The visible forearm of a humanoid robot turns on a drive above and carries the hand. Its datum is the drive's output face, which looks down: 40 mm pilot, six M3 threads on a 27 mm circle, a 3 mm dowel on the same circle. A fixed nut surrounds the pilot 1.5 mm above that face. The arm's covers end 0.3 mm above the datum with a 62 mm round edge, which the forearm should carry on. At 83 mm below, it meets a hand cuff with a 33.9 mm spigot, 13 mm long, and two radial M3 threads 7 mm above that joint, 60° apart on the side toward the body. The wrist should look slim, about 40 mm. Peak torque is 25 N m, and 2 kg may hang 50 mm below the wrist. Two per robot, 2,000 a year.

Round at both ends and on one axis, this is a lathe part: 6061-T6, painted. Metal lets frame and skin be one piece, so no covers are needed. It tapers from 62 mm to 40 mm at the wrist.

The hanging load is small, as 20 N at 133 mm bend the top with under 3 N m. The drive's 25 N m of twist are the larger load. They shear the 3 mm wall at the wrist with only about 4 MPa, but reach the cuff through two M3 screws, at 25 / (2 × 0.017) = 735 N each. That is about 165 MPa on a screw's 4.5 mm² core, where even class 8.8 shears at some 480, and 735 / (3 × 1.4) = 175 MPa on the wall under the head, where 6061-T6 yields at about 276. Assembly sets the inside. The six output screws go in from the wrist, and their heads reach out to 27 + 5.5 = 32.5 mm, so a straight 34 mm bore lets them and the driver through. The same bore takes the cuff's spigot. It leaves about 13 mm of wall at the top, some mass I accept for a single plain bore.

A 7 mm web closes the top and carries the screws. A low collar round the pilot stops 0.5 mm short of the fixed nut. At the wrist two M3 screws are countersunk, with 1.4 mm of wall left under their heads. Turned half round, the piece fits the other arm.

The model, in OpenSCAD:

```openscad
// Forearm.

$fn = 180;

FOREARM = 83;
WRIST = 40;
FOREARM_TOP = 62;
WRIST_BORE = 34;

flange = 40;
flange_bore = 17;
flange_circle = 27;
screw = 3;
thick_seat = 7;

PILOT = 1;
FLANGE_ANGLES = [30, 90, 150, 210, 270, 330];
CLEARANCE = 3.4;
SUNK_HEAD = 2.24;  // ISO 10642: head diameter over thread
DOWEL_SLIP = 0.02;
WRIST_ANGLES = [-60, -120];
eps = 0.01;

// Revolves a section, given as (diameter, z) corners, about z.
module turned(corners) {
    rotate_extrude()
        polygon([for (c = corners) [c[0] / 2, c[1]]]);
}

// A hole down the z axis.
module drill(diameter, deep, above = 0) {
    translate([0, 0, -deep])
        cylinder(d = diameter, h = deep + above);
}

module countersink(thread, above = 2) {
    head = SUNK_HEAD * thread;
    translate([0, 0, (thread - head) / 2])
        cylinder(r1 = thread / 2, r2 = head / 2 + above, h = (head - thread) / 2 + above);
}

// What a link needs to sit on an output flange: pilot, dowel, six screws and the cable's way.
module flange_face(seat) {
    drill(flange, PILOT + eps);
    drill(flange_bore - 1, 0.5, seat + eps);
    for (a = FLANGE_ANGLES)
        rotate(a)
            translate([flange_circle / 2, 0, 0])
                drill(CLEARANCE, 0.5, seat + eps);
    translate([-flange_circle / 2, 0, 0])
        drill(screw + DOWEL_SLIP, 0.5, seat + eps);
}

module wrist_screws() {
    for (a = WRIST_ANGLES)
        rotate(a)
            translate([(WRIST + 0.6) / 2, 0, 7 - FOREARM])
                rotate([0, 90, 0]) {
                    drill(CLEARANCE, 5);
                    countersink(3);
                }
}

difference() {
    turned([
        [0, PILOT],
        [flange + 6, PILOT],
        [flange + 6, -0.3],
        [FOREARM_TOP - 1, -0.3],
        [FOREARM_TOP, -0.8],
        [WRIST, -FOREARM],
        [WRIST_BORE + 1, -FOREARM],
        [WRIST_BORE, 0.5 - FOREARM],
        [WRIST_BORE, -thick_seat],
        [0, -thick_seat]
    ]);
    rotate([180, 0, -90])
        flange_face(thick_seat);
    wrist_screws();
}
```
